The rear of a burner's sheet housing stays with the burner when the rest is drawn off forwards. It closes the housing, yet lets in the burner's air, about 11 m³/h. Heights are from the tray below, widths from the burner's middle. The housing is 165.6 mm wide inside; its walls start at 2.5 mm and rise to 87 mm, then lean in 7 mm while rising to 98 mm. A 12 mm gas tube passes through at the middle, 20 mm up, and is already in place when this part comes down from above. Two arms of a steel bracket, 3 mm thick, end against its front face 69 mm up, at 40 to 72 mm on one side and 56 to 72 mm on the other. It gets hot, to about 110 °C. Quantity: 500 a year.

Coming down over a fixed tube, the plate needs a notch open at the bottom. It is 18 mm wide and leaves 3 mm round the tube.

Air comes through ten upright slots of 50 × 6 mm, five each side of the notch, 29 cm² together. 11 m³/h then passes at about 1 m/s, slow enough not to disturb the flames. The slots end 3.5 mm below the arms, so there is whole metal where the plate is welded to them.

The material is 1.2 mm 304, laser-cut with one fold. The top rim leans forward 7 mm over 11 mm of height, to carry on the housing's sloped edge, and stiffens the plate.

The plate is 164 mm wide, and its rim is narrowed with it. That leaves 0.8 mm beside each wall, and 0.4 mm at the ends of the fold, where the housing's walls already lean in. A plate of the full 165.6 mm would have no play: the housing's free rear edges would have to spring round it, and at the fold it would even be 0.4 mm too wide on each side.

The part in OpenSCAD (millimetres):

```openscad
// Box back. Lets in the primary air and straddles the feed tube; it stays on the burner when the box is drawn off to the front.
// x = 318 is the burner's middle, z = 53 the top of the tray; the front faces -Y.

$fn = 96;

BURNER_X = 318;
BOX_W = 168;
BOX_BACK = 177;
BOX_T = 1.2;
BOX_FOOT = 55.5;
BOX_EAVES = 140;
BOX_TOP = 151;
BOX_LEAN = 7;
BACK_PLAY = 0.8;  // beside each wall of the box; half of it is left at the fold
FEED_D = 12;
FEED_Z = 73;
VENT_L = 50;
VENT_PITCH = 12;

width = BOX_W - 2 * (BOX_T + BACK_PLAY);
height = BOX_EAVES - BOX_FOOT;

rise = BOX_TOP - BOX_EAVES;
length = norm([rise, BOX_LEAN]);
angle = atan2(BOX_LEAN, rise);
setback = 2 * BOX_T * tan(angle / 2);
fold = height - setback;  // where the bend starts
inset = 0.2;
bend_steps = 12;
eps = 0.01;

function polar(r, angle) = [r * cos(angle), r * sin(angle)];

function bend(r, from, to) =
    [for (k = [0 : bend_steps])
        [fold, 2 * BOX_T] + polar(r, from + (to - from) * k / bend_steps)];

function row(count, pitch, middle = 0) =
    [for (k = [0 : count - 1]) middle + pitch * (k - (count - 1) / 2)];

// The sheet seen from its side: x up the wall, y to the front.
module section() {
    tip = [height + rise, BOX_LEAN];
    polygon(concat(
        [[0, 0]],
        bend(2 * BOX_T, -90, -90 + angle),
        [tip, tip + polar(BOX_T, 90 + angle)],
        bend(BOX_T, -90 + angle, -90),
        [[0, BOX_T]]
    ));
}

// Clears the left end of the bend and tapers the flange above it.
module rim_end() {
    translate([-1, fold, -1])
        cube([1 + inset, rise + setback + 2, BOX_LEAN + BOX_T + 2]);
    translate([0, height, 0])
        rotate([angle, 0, 0])
            translate([0, 0, -eps])
                linear_extrude(BOX_T + 2 * eps)
                    polygon([
                        [-1, setback],
                        [inset + BOX_LEAN * setback / length, setback],
                        [inset + BOX_LEAN * (length + 1) / length, length + 1],
                        [-1, length + 1]
                    ]);
}

// Upright slots through the wall.
module slots(middles, length, width) {
    for (p = middles)
        translate([p[0], p[1], -eps])
            linear_extrude(BOX_T + 2 * eps)
                hull()
                    for (side = [-1, 1])
                        translate([0, side * (length - width) / 2])
                            circle(d = width);
}

module back() {
    difference() {
        rotate([90, 0, 90])
            linear_extrude(width)
                section();

        // The chamfer along the top of the wall
        rim_end();
        translate([width, 0, 0])
            mirror([1, 0, 0])
                rim_end();

        slots([[width / 2, 0]], 2 * (FEED_Z - BOX_FOOT) + FEED_D + 6, FEED_D + 6);
        slots([for (side = [-1, 1], x = row(5, VENT_PITCH, 46)) [width / 2 + side * x, 38]], VENT_L, 6);
    }
}

translate([BURNER_X - width / 2, BOX_BACK, BOX_FOOT])
    rotate([90, 0, 0])
        back();
```
